The two folding blades of a drone propeller are held between a lower hub and this upper piece.

All positions are from the rotor's axis:
- It rests on the lower hub's 28 mm square boss, 12 mm above the lower plate. Four M4 screws pass through on a 28 mm circle, at 45° to the blade line.
- Each blade turns on a bolt with a 6 mm ground shoulder, 38 mm out. The shoulder is 20 mm long and spans lower plate (4 mm), gap, this piece and a 0.5 mm spring washer, with its nut under the lower plate.
- Friction washers, 24 mm across, rub on its underside round each bolt.
- At 4,300 rpm each blade pulls outwards with 3 kN, shared with the lower plate.
- Balance matters.
- Outdoors, -20 to 60 °C; 600 needed yearly.

Lower plate, gap and this piece must fill the 20 mm shoulder: 20 - 4 - 12 leaves 4 mm, and the spring washer gives the nut 0.5 mm to tighten. So this is a flat 4 mm plate.

I size it as if it took a blade's whole 3 kN alone. A 6 mm hole then bears 3,000 / (6 × 4) = 125 MPa. Across two screw holes, 21 × 4 = 84 mm² remains, at 36 MPa. 7075 carries both with a wide margin.

The outline is a round-ended bar, 106 × 30 mm. Its width covers the 24 mm washers with 3 mm to spare on each side, and 12 mm of metal lies beyond each pivot hole. It is symmetrical about the rotor's axis, which keeps it balanced.

It is milled, with the pivot holes finished to 6 mm in the same setting, so the ground shoulders fit closely and both blades sit at the same radius. The screw holes are 4.5 mm.

The part in OpenSCAD (millimetres):

```openscad
// Hub cap.

$fn = 96;

CLEAR_M4 = 4.5;
HUB_L = 106;
HUB_W = 30;
HUB_T = 4;
HUB_BOLT_R = 14;
PIVOT_R = 38;
PIVOT_HOLE = 6;
BOTH = [1, -1];
eps = 0.01;

module hub_outline() {
    hull()
        for (side = BOTH)
            translate([side * (HUB_L - HUB_W) / 2, 0])
                circle(d = HUB_W);
}

module hole(d) {
    translate([0, 0, -eps])
        cylinder(d = d, h = HUB_T + 2 * eps);
}

difference() {
    linear_extrude(HUB_T)
        hub_outline();

    for (i = [0:3])
        rotate([0, 0, 45 + 90 * i])
            translate([HUB_BOLT_R, 0, 0])
                hole(CLEAR_M4);

    for (side = BOTH)
        translate([side * PIVOT_R, 0, 0])
            hole(PIVOT_HOLE);
}
```
